Each idler gear in a robot's wrist runs on a fixed pin; design that pin. It stands in an aluminium cheek, in a reamed hole 17 mm wide and 14 deep. Take the cheek's face as zero.

The gear's 6203 bearing (17 × 40 × 12) must sit with its inner ring from 4 to 16 mm above the face. A 24 mm washer, 2 thick, with an M6 button-head screw, holds the ring. A pad on the gear cover stands at 22 mm, just over the screw's head. Tooth forces push the pin sideways with up to 710 N, about 10 mm above the face, and reverse with the motor. The pin runs in grease. There are five in a robot, so 7,500 a year.

The side load is small: 710 × 10 / 482 = 15 MPa in a 17 mm pin. The bearing's bore sets the size, not strength. I turn it in collets from heat-treated 42CrMo4 bar, hard enough for the thread and the bearing's seat.

The lower 13 mm are 17.03 in diameter, a press fit in the cheek that stops 1 mm short of the hole's floor. A 21 mm collar, 4 high, lands on the face. It sets the depth when the pin is pressed in and carries the bearing's inner ring.

Above it the 17 mm seat ends at 15.5, half a millimetre below the ring's top, so the washer clamps the ring and not the pin. The end has an M6 thread 12 deep. If the press fit ever creeps in the aluminium, the cover's pad stops the screw after 0.7 mm.

The part in OpenSCAD (millimetres):

```openscad
// Idler pin.

$fn = 96;
eps = 0.01;

PRESS = 0.03;
SPINDLE_D = 17;  // the bore of the pin's bearing
edge = 0.5;      // chamfer of the end edges

bottom = -13;
collar_d = 21;
collar_h = 4;
top = 15.5;

tap_d = 6;
pitch = 1;
tap_depth = 12;
point = 140;     // angle of the drill's point

// A tapped hole down from the origin, with its pilot hole below the thread.
module end_tap() {
    r = tap_d / 2;
    pilot_r = (tap_d - pitch) / 2;
    pilot_depth = tap_depth + 2 * pitch;

    rotate_extrude()
        polygon([
            [0, eps],
            [r, eps],
            [r, -tap_depth],
            [pilot_r, -tap_depth],
            [pilot_r, -pilot_depth],
            [0, -pilot_depth - pilot_r / tan(point / 2)]
        ]);
}

// The turned piece, with the end edges chamfered.
module pin() {
    press_r = (SPINDLE_D + PRESS) / 2;
    collar_r = collar_d / 2;
    r = SPINDLE_D / 2;

    rotate_extrude()
        polygon([
            [0, bottom],
            [press_r - edge, bottom],
            [press_r, bottom + edge],
            [press_r, 0],
            [collar_r, 0],
            [collar_r, collar_h],
            [r, collar_h],
            [r, top - edge],
            [r - edge, top],
            [0, top]
        ]);
}

// the cover's pad, 0.7 above its screw, keeps it from walking out
difference() {
    pin();
    translate([0, 0, top]) end_tap();
}
```
